- Two of these stand on posts between a toy's two circuit cards and stop the upper one exactly 8.0 mm above the lower. A third keeps two plates 8.0 mm apart on an axle.
- All sit on a cross axle, 4.8 mm over the arms, arms 1.8 mm thick, that runs right through.
- They must stay where they are pushed, and come off by hand.
- On the posts, one arm is a springy tongue reaching 2.3 mm from the axis. It must remain free to bend inward.
- Neighbouring blocks may begin 4 mm from the axis. One end must also fit down between four studs of a block, 4.8 mm across and 8 mm apart.
- Load: 5 N along the axis each, when a child presses with 10 N.
- 60,000 a year, for indoor play.

Length is the function here: 8.0 mm from end face to end face. The rest is about gripping an axle without gripping its tongue.

The cross hole is 0.07 mm smaller than the axle over one pair of arms and 0.1 mm larger over the other. The tongue lies in the loose pair. Two windows, 4.4 x 1.0 mm, cut the wall over the gripped arms, so the bush springs rather than splits.

Flanges of 7.4 mm give the cards a seat and fingers a hold. Between them the waist is 6.7 mm across, which leaves 0.9 mm of wall over the loose arms. The lower flange has four notches on the 8 mm grid. As drawn they are too shallow for the studs, which stand about 1.7 mm high and come within 3.26 mm of the axis: the notches end after 1.2 mm, and there the waist, 3.35 mm in radius, lands on the studs and holds the bush some 0.5 mm off the block. The notches must be cut 2.0 mm deep, on into the waist; that takes only 0.14 mm off it, between the arms, where the wall is thickest.

ABS is stiff enough: 5 N on some 19 mm² at the windows is 0.3 MPa. It is injection moulded, with the mould split along the axis for the waist and one slide for the cross hole.

The part in OpenSCAD (millimetres):

```openscad
// Bush. Axle bush along z, with two windows that let it spring, and four notches in the lower flange.

$fn = 96;

PITCH = 8.0;
BEAM = 8.0;
AXLE_D = 4.8;
ARM = 1.8;
AXLE_GRIP = 0.07;  // an axle is this much larger than its hole over one pair of arms, where the hole can spring
AXLE_PLAY = 0.1;  // over the other pair, and across each arm
SOCKET_R = (AXLE_D - AXLE_GRIP) / 2;
SOCKET_ARM = ARM + AXLE_PLAY;
CROSS_FILLET = 0.3;
SLOT_W = 1.0;
FLANGE_R = 3.7;
FLANGE_H = 1.2;
WAIST_R = 3.35;  // leaves a full wall over the axle's arms
WINDOW_L = 4.4;
STUD_D = 4.9;  // the notches of a bush clear four studs sideways, but must be 2.0 deep to clear their height

// The section of a cross axle, or of its hole.
module cross_section(across, arm, root = CROSS_FILLET) {
    intersection() {
        offset(r = -root) offset(delta = root) {
            square([2 * across, arm], center = true);
            square([arm, 2 * across], center = true);
        }
        circle(d = across);
    }
}

// It grips the two arms along y by their tips, and is free to spring oval.
module axle_hole() {
    intersection() {
        circle(d = AXLE_D + AXLE_PLAY);
        square([2 * AXLE_D, SOCKET_ARM], center = true);
    }
    cross_section(2 * SOCKET_R, SOCKET_ARM);
}

// The lower flange, notched for the four studs around it.
module notched_flange() {
    linear_extrude(FLANGE_H)
        difference() {
            circle(r = FLANGE_R);
            for (x = [-PITCH / 2, PITCH / 2], y = [-PITCH / 2, PITCH / 2])
                translate([x, y]) circle(d = STUD_D);
        }
}

// Two flanges and a waist along z, one module long.
module spool() {
    inner = BEAM / 2 - FLANGE_H;
    translate([0, 0, -inner]) {
        mirror([0, 0, 1]) notched_flange();
        cylinder(r = WAIST_R, h = 2 * inner + FLANGE_H / 2);
    }
    translate([0, 0, inner]) cylinder(r = FLANGE_R, h = FLANGE_H);
}

module window() {
    rotate([90, 0, 0])
        linear_extrude(2 * BEAM, center = true)
            hull()
                for (y = [-1, 1])
                    translate([0, y * (WINDOW_L - SLOT_W) / 2]) circle(d = SLOT_W);
}

difference() {
    spool();
    linear_extrude(2 * BEAM, center = true) axle_hole();
    window();
}
```
